In the base joint of a 1.47 m robot arm, a motor pinion drives this gear, which turns the input of a 32.54:1 reducer. The pinion has 22 teeth of module 2 and 20°, thinned by 0.04 mm, on centres 94 mm away. Heights are from the reducer's input face. The pinion's teeth span -1 to 17 mm. The input has a 58 mm spigot, 4 mm high, and six M5 threads on a 72 mm circle. A ball bearing of 60 x 78 x 10 mm sits from 18 to 28 mm, in a boss of the gear housing, 92 mm across, whose face is also at 18 mm. A fixed 48 mm tube passes through the middle. Peak torque is about 46 N·m, with the reducer's losses, at up to 1,030 rpm, in grease. Backlash in this pair may cost 0.06 mm at the arm's end.

Centres of 94 mm with a 22-tooth pinion leave 72 teeth. The peak tooth force is 46 / 0.072 = 639 N, modest for a 16 mm face in 42CrMo4. The steel is tempered before cutting and the teeth are hobbed last, with no quench afterwards to distort them. Thinning these teeth by 0.04 mm too gives 0.08 mm of backlash, or 0.08 / 72 / 32.54 × 1,470 = 0.05 mm at the arm's end.

A 58 mm recess, 5 mm deep, centres the gear on the spigot. Its upper face is only 2 mm below the boss, so the six M5 heads are sunk 6.5 mm. A 62 mm hub rises to the bearing's shoulder at 18 mm, just inside those heads, and a 60.02 mm journal grips the inner ring. The 52 mm bore clears the tube by 2 mm all round.

The part in CadQuery (millimetres):

```python
"""J1 wheel."""

import math
import cadquery as cq

LEAD_IN = 0.8  # chamfer at the mouth of every seat
PRESS = 0.02  # by which a seat or journal grips a bearing's ring, which also lies against a shoulder
CLEAR, COUNTERBORE = 5.5, 9.5  # for M5 screws


def polar(r, angle):
    return r * math.cos(math.radians(angle)), r * math.sin(math.radians(angle))


TURRET_Z = 130  # the gear housing's underside; this and WHEEL_BOSS_Z are heights above the foot of the robot's base
TUBE_D = 48
GEAR_MODULE = 2
WHEEL_TEETH = 72
BEARING_BORE, BEARING_WIDTH = 60, 10
WHEEL_BOSS_Z = 172


def turned(points):
    """A body of revolution about z, through (radius, height) points."""
    return cq.Workplane("XZ").polyline(points).close().revolve(360, (0, 0), (0, 1))


BACKLASH = 0.04


def flank(module, teeth, backlash=BACKLASH):
    """(radius, angle from the tooth's middle) up an involute flank of 20 degrees."""
    def involute(r):
        pressure = math.acos(min(base / r, 1))
        return math.tan(pressure) - pressure
    pitch = module * teeth / 2
    base, root, tip = pitch * math.cos(math.radians(20)), pitch - 1.25 * module, pitch + module
    half = (math.pi * module - 2 * backlash) / 4 / pitch + involute(pitch)
    radii = [root + (tip - root) * k / 6 for k in range(7)]
    return [(r, math.degrees(half - involute(r))) for r in radii]


def gear_outline(module, teeth):
    side, step = flank(module, teeth), 360 / teeth
    outline = cq.Workplane("XY")
    for k in range(teeth):
        rising = [polar(r, k * step - a) for r, a in side]
        falling = [polar(r, k * step + a) for r, a in side[::-1]]
        outline = outline.lineTo(*rising[0]) if k else outline.moveTo(*rising[0])
        outline = (
            outline.spline(rising[1:], includeCurrent=True)
            .threePointArc(polar(side[-1][0], k * step), falling[0])
            .spline(falling[1:], includeCurrent=True)
        )
    return outline.close()


WHEEL_W, WHEEL_BORE, WHEEL_CIRCLE, WHEEL_Z = 16, 58, 72, TURRET_Z + 24
WHEEL_SHOULDER, WHEEL_JOURNAL, WHEEL_PILOT, WHEEL_HOLLOW = WHEEL_BOSS_Z - WHEEL_Z, BEARING_BORE + PRESS, 5, TUBE_D + 4
WHEEL_L = WHEEL_SHOULDER + BEARING_WIDTH

boss = turned([
    (0, WHEEL_W),
    (BEARING_BORE / 2 + 1, WHEEL_W),
    (BEARING_BORE / 2 + 1, WHEEL_SHOULDER),
    (WHEEL_JOURNAL / 2, WHEEL_SHOULDER),
    (WHEEL_JOURNAL / 2, WHEEL_L - LEAD_IN),
    (WHEEL_JOURNAL / 2 - LEAD_IN, WHEEL_L),
    (0, WHEEL_L),
])
bore = turned([
    (0, 0),
    (WHEEL_BORE / 2 + LEAD_IN, 0),
    (WHEEL_BORE / 2, LEAD_IN),
    (WHEEL_BORE / 2, WHEEL_PILOT),
    (WHEEL_HOLLOW / 2, WHEEL_PILOT),
    (WHEEL_HOLLOW / 2, WHEEL_L - LEAD_IN),
    (WHEEL_HOLLOW / 2 + LEAD_IN, WHEEL_L),
    (0, WHEEL_L),
])

result = (
    gear_outline(GEAR_MODULE, WHEEL_TEETH)
    .extrude(WHEEL_W)
    .union(boss)
    .cut(bore)
    .copyWorkplane(cq.Workplane("XY", origin=(0, 0, WHEEL_W)))
    .polarArray(WHEEL_CIRCLE / 2, 30, 360, 6)
    .cboreHole(CLEAR, COUNTERBORE, 6.5)
)
```
